Turned by the fingers alone, this screw swings a rocker that draws a tailstock's quill back against its spring, and it must stay where it is left so that both hands are free. It works in an M8 thread through the rocker's arm, 18 mm thick, and its tip pushes on a hardened flat button, reaching from 2 mm to 14.8 mm beyond the arm; meanwhile its axis leans from 14° on one side of square to 7.4° on the other, and the thrust rises to 178 N. The rocker's tail runs alongside, 22.5 mm from the screw's axis, grinding dust is everywhere, and yearly demand is 150.

The tip meets the button at a changing angle, and a flat end would ride on its edge. I crown it with a 10 mm radius on a 6 mm dog point. That keeps the contact on the curve up to asin(3 / 10) = 17.5°, more than the 14° needed. The dog is thinner than the thread's core, so a worn tip still comes out through the arm.

The arm and the longest reach take 18 + 14.8 = 32.8 mm. A length of 35 mm leaves 2.2 mm under the collar at full draw.

Torque is about 0.2 × 178 × 0.008 = 0.28 Nm. A 30 mm knurled knob turns that into 19 N at the rim and leaves 7.5 mm for fingertips beside the tail. A 5 mm hub keeps the rim off the arm. The M8 thread's lead angle is about 3°, well below its friction angle, so the thrust cannot unwind it.

All of it is round, so it is turned from C45 bar. This steel lets the crown be induction hardened to run on the hard button. The screw is then blackened.

CAD program (OpenSCAD, mm):

```openscad
// Thumb screw.

$fn = 96;

THUMB_D = 8;
THUMB_L = 35;
// the knurled rim is drawn plain
KNOB_D = 30;
KNOB_T = 7;
KNOB_HUB_D = 16;
KNOB_HUB = 5;
KNOB_CHAMFER = 0.8;
THUMB_RELIEF = [6.2, 2.5];
// crowned dog point
DOG_D = 6;
DOG_L = 4;
BALL_R = 10;

// A body of revolution about x, from its [x, diameter] corners.
module turned(profile) {
    rotate([0, 90, 0])
        rotate_extrude()
            polygon([for (p = profile) [p[1] / 2, p[0]]]);
}

// The corners of a cylinder with both edges chamfered.
function drum(x0, x1, d, edge) =
    [[x0, d - 2 * edge], [x0 + edge, d], [x1 - edge, d], [x1, d - 2 * edge]];

// The corners of a spherical end of radius r, from diameter d to its tip at x.
function crown(x, d, r, steps = 16) =
    [for (i = [0 : steps])
        let (a = asin(d / 2 / r) * (1 - i / steps))
        [x - r + r * cos(a), 2 * r * sin(a)]];

relief_d = THUMB_RELIEF[0];
relief_l = THUMB_RELIEF[1];
end = THUMB_L - DOG_L;

turned(concat(
    [[-KNOB_HUB - KNOB_T, 0]],
    drum(-KNOB_HUB - KNOB_T, -KNOB_HUB, KNOB_D, KNOB_CHAMFER),
    [
        [-KNOB_HUB, KNOB_HUB_D],
        [0, KNOB_HUB_D],
        [0, relief_d],
        [relief_l, relief_d],
        [relief_l, THUMB_D],
        [end - (THUMB_D - DOG_D) / 2, THUMB_D],
        [end, DOG_D]
    ],
    crown(THUMB_L, DOG_D, BALL_R)
));
```
